Survey aircraft that land upside down under a parachute touch the ground with the middle of the wing. Ahead of the spar, the two 0.5 mm skins there need filling so that they don't cave in.

- Datum: wing parting plane, x forward, y left, z up.
- Inner skin faces near the middle, top / bottom: x = 65: 22.1 / -3.6; x = 100: 20.6 / -5.5; x = 130: 16.5 / -6.6; x = 158: 8.8 / -5.3.
- Spar strips end at x = 65; a glass tape inside the nose reaches back to x = 162.
- Screw blocks stand outside y = ±38.1.
- Landing: 4.4 kg at 5.9 m/s, shared with similar filling behind the spar.
- Every gram counts. Three equal pieces sit side by side in each wing, 180 a year.

The filling must be light, crush before it splinters, and touch both skins over a wide area. Rigid foam does that, and a laser cuts it in slices with the wing's profile on their edges, so no mould is needed.

Each slice is 20 mm thick and 92.5 mm long, from x = 65.5 to 158. That leaves 0.5 mm to the spar strips and 4 mm to the nose tape, so the slice can drop in without lifting either. The three stand at a pitch of 27.5 mm, and the outer ones end at y = ±37.5, just clear of the screw blocks.

All three share one profile, taken at the outer edge, where the wing is slightly thinner. A single drawing then fits every place, with 0.1 mm for glue at each skin.

Each gives the upper skin 92.5 × 20 = 1,850 mm² of support. At a crushing stress of about 0.3 MPa that is some 550 N. How much of the landing they absorb on hard ground has to be tested.

The model, in CadQuery:

```python
"""Front core.

Drawn lying down: x runs forward as in the wing, y up from the parting plane, and z to the right from the slice's left side.
"""

import math
import cadquery as cq

SKIN = 0.5
GLUE = 0.1  # bond line
HALF_SPAN = 1000
WING_TIP_X = 10
WING_NOSE, WING_AFT = 160, 108  # root chord ahead of and behind the tips
WING_NOSE_CURVE, WING_AFT_CURVE = (2.1, 2.1), (2.35, 2.35)  # powers of the two edges; 2 is an ellipse
WING_THICK, WING_CAMBER = 0.095, 0.038  # upper surface, in chords
WING_BELLY, WING_HEEL = 0.036, 0.62  # lower surface: its depth, and where it turns flat
LAND = 4  # bonding land at a trailing edge
SPAR_X = 60
CAP_W = 10
CORE_T = 20
CORE_PITCH = 27.5


def steps(a, b, count):
    return [a + (b - a) * k / count for k in range(count + 1)]


def foil(u):
    """Half thickness of a NACA four-digit section, at the share u of its chord."""
    return 5 * (0.2969 * math.sqrt(u) - 0.126 * u - 0.3516 * u**2 + 0.2843 * u**3 - 0.1036 * u**4)


def taper(share, powers):
    return (1 - abs(share) ** powers[0]) ** (1 / powers[1])


def wing_edges(y):
    return WING_TIP_X + WING_NOSE * taper(y / HALF_SPAN, WING_NOSE_CURVE), WING_TIP_X - WING_AFT * taper(y / HALF_SPAN, WING_AFT_CURVE)


def hollow(front, heel, edge, shape):
    """The inside of a skin at one station: its nose, the heel where it meets the parting plane, the trailing edge, and its height at any x."""
    nose, chord = front - SKIN, front - edge
    fade = math.tanh(chord / 15) ** 2  # the hollow closes at a tip
    return nose, heel, edge, lambda x: fade * chord * shape(min(max((nose - x) / (nose - heel), 0), 1))


def wing_upper(y):
    front, edge = wing_edges(y)
    return hollow(front, edge + min(LAND, (front - edge) / 10), edge, lambda u: WING_THICK * foil(u) + WING_CAMBER * 4 * u * (1 - u))


def wing_lower(y):
    front, edge = wing_edges(y)
    return hollow(front, front - WING_HEEL * (front - edge), edge, lambda u: WING_BELLY * (1 - u) * math.sqrt(1 - (1 - u) ** 6))


def wing_top(x, y):
    return wing_upper(y)[3](x)


def wing_bottom(x, y):
    return -wing_lower(y)[3](x)


aft = SPAR_X + CAP_W / 2 + 0.5
fore = WING_TIP_X + WING_NOSE - 12

y, xs = CORE_PITCH + CORE_T / 2, steps(aft, fore, 12)
top = [(x, wing_top(x, y) - GLUE) for x in xs]
bottom = [(x, wing_bottom(x, y) + GLUE) for x in xs]

result = (
    cq.Workplane("XY")
    .spline(top)
    .polyline(bottom[::-1], includeCurrent=True)
    .close()
    .extrude(CORE_T)
)
```
